Please design the inner rear wall of a benchtop instrument's case. It carries the lid's hinges, the fan and a hose coupler. Positions are (x,z): x from the centreline, rightward seen from behind, z up from the bench; y runs forward from the back.

- Case: side flanges in the plane y 2–4 end at x ±163; floor top z 17. Foot nuts, 8.7 across, stand on the floor at x ±130, y 22.
- Clip nuts, 13 square, slide outward onto the flanges at (±170,50) and (±170,151), starting 13.5 further in.
- Two friction hinges, 1.7 N m each, bear on y 2: M4 at x ±109.25 and ±127.75, z 239.5.
- Lid's flange: down to z 261.
- Fan: 60 square at (−14.5,143), M4 on a 50 square.
- Coupler: 46 boss at (−54.5,56), M4 36 either side.
- Circuit drawer: 100 wide about x −104, z 132–188, leaves rearward.
- Deck and pump tray: M4 at (−140,199), (−60,199), (−20,208).
- Rear panel, just behind the wall: slot 5 wide and 25 high at (−158.5,211.5), to be kept clear.

We build 400 a year.

The wall must pass the hinges' torque into the case and still leave large openings. It is 2 mm aluminium 5052-H32, which bends tightly and welds, cut by laser and powder-coated after welding.

Four 14 mm tongues on each side reach x ±163 and are butt-welded to the case's flanges. The top pair, at z 237, is almost level with the hinge screws, so their load has a short way to the sides. The top edge would be free, so it is folded forward 12 mm to stiffen it. An 18 mm foot lies on the floor, notched round the two foot nuts.

Clear of the tongues, notches 15 mm high let the clip nuts be pushed on. The drawer's opening is 103 × 57 mm, leaving 1.5 mm at each side and 0.5 mm above and below. The coupler's 48 mm hole leaves 1 mm round its boss. Pressed-in nuts and studs let hinges and units be fitted from one side. A notch at the left edge, z 194.5–228.5, keeps the wall clear of the rear panel's slot.

On the left, the upper clip-nut notch runs into the drawer's opening. The tongue at z 176 therefore hangs on a strip 5 mm wide, held to the wall by a neck 6 mm high, and carries little. The left hinge's torque goes mainly into the top tongue and the deck's screws 38 mm below it, as a pair of forces of about 45 N.

CAD program (build123d, mm):

```python
"""Bulkhead."""

from build123d import *

T = 2  # sheet; bends have an inside radius of one thickness
BEND = 2 * T
UNDER = 15
FLOOR = UNDER + T
BACK = 2
INSIDE = BACK + T
BROW = 222
FLANGE_X, WALL_HALF, WALL_TOP = 163, 160.5, 260
BAY_Z = 186
LIP_HALF = 155
PANEL_SCREWS = [(x, z) for x in (-170, 170) for z in (50, 151, 252)]
FEET = [(x, 22) for x in (-130, 130)] + [(-130, 245), (130, 375)]
SLOT = (-158.5, 211.5)
VENT = (-14.5, 143)
COUPLER = (-54.5, 56)
FAN = 60
FAN_PITCH = 50
HINGE_XS = (-118.5, 118.5)
HINGE_Z = 254
HINGE_PITCH = (18.5, 29)
CLINCH = {4: (5.4, 7.9), 5: (6.4, 8.7)}  # shank, body
DECK = BAY_Z + 2 * T
DECK_STUDS = [(-140, 199), (-60, 199)]
TRAY_STUD = (-20, 208)
RACK_X = -104
RACK_W = 100
RACK_Z = 132
COUPLER_PITCH = 72
BELOW = (Align.CENTER, Align.CENTER, Align.MAX)
CUT = Mode.SUBTRACT


def grid(centre, dx, dy=0):
    """Two or four points about a centre."""
    return [(centre[0] + x, centre[1] + y) for x in sorted({-dx / 2, dx / 2}) for y in sorted({-dy / 2, dy / 2})]


def upright(y):
    """Sketch plane in x and z."""
    return Plane.XZ.offset(-y)


def strip(plane, points, width, t=T, radii=None):
    """Bent sheet, by the corners of its middle line."""
    with BuildPart() as part:
        with BuildSketch(plane):
            with BuildLine():
                FilletPolyline(points, radius=radii or 1.5 * t)
            trace(line_width=t)
        extrude(amount=width, dir=plane.z_dir)
    return part.part


def bores(places, d, depth):
    """Holes in the open part, each down from a place on its surface."""
    with Locations(places):
        Cylinder(d / 2, depth, align=BELOW, mode=CUT)


HINGE_LOW, HINGE_HIGH = ([p for x in HINGE_XS for p in grid((x, HINGE_Z + s * HINGE_PITCH[1] / 2), HINGE_PITCH[0])] for s in (-1, 1))
FAN_STUDS = grid(VENT, FAN_PITCH, FAN_PITCH)
COUPLER_STUDS = grid(COUPLER, COUPLER_PITCH)

y = BACK + T / 2
with BuildPart() as wall:
    with BuildSketch(upright(INSIDE)):
        with Locations((0, FLOOR + BEND)):
            Rectangle(2 * WALL_HALF, WALL_TOP - FLOOR - 2 * BEND, align=(Align.CENTER, Align.MIN))
        with Locations([(0, z) for z in (75, 125, 176, 237)]):  # tongues, butt-welded to the shell's flanges
            Rectangle(2 * FLANGE_X, 14)
        with Locations([(x, z) for x, z in PANEL_SCREWS if z < BROW]):  # room to push the clip nuts on
            Rectangle(44, 15, mode=CUT)
    extrude(amount=T)
    add(strip(Plane.YZ.offset(-LIP_HALF), [(y, 30), (y, FLOOR + T / 2), (20, FLOOR + T / 2)], 2 * LIP_HALF))
    add(strip(Plane.YZ.offset(-WALL_HALF), [(y, 250), (y, WALL_TOP - T / 2), (14, WALL_TOP - T / 2)], 2 * WALL_HALF))
    bores([Pos(x, y, FLOOR + T) for x, y in FEET[:2]], 12, T)
    with BuildSketch(upright(INSIDE)):
        with Locations((RACK_X, RACK_Z - 0.5)):  # the board tray slides out here
            RectangleRounded(RACK_W + 3, DECK - T - RACK_Z + 1, 2, align=(Align.CENTER, Align.MIN))
        with Locations(SLOT):
            RectangleRounded(10, 34, 2)
        for points, d in [(VENT, FAN - 3), (COUPLER, 48), (HINGE_LOW, CLINCH[4][0]),
                          (DECK_STUDS + FAN_STUDS + COUPLER_STUDS + [TRAY_STUD], 4)]:
            with Locations(points):
                Circle(d / 2)
    extrude(amount=T, mode=CUT)

result = wall.part
```
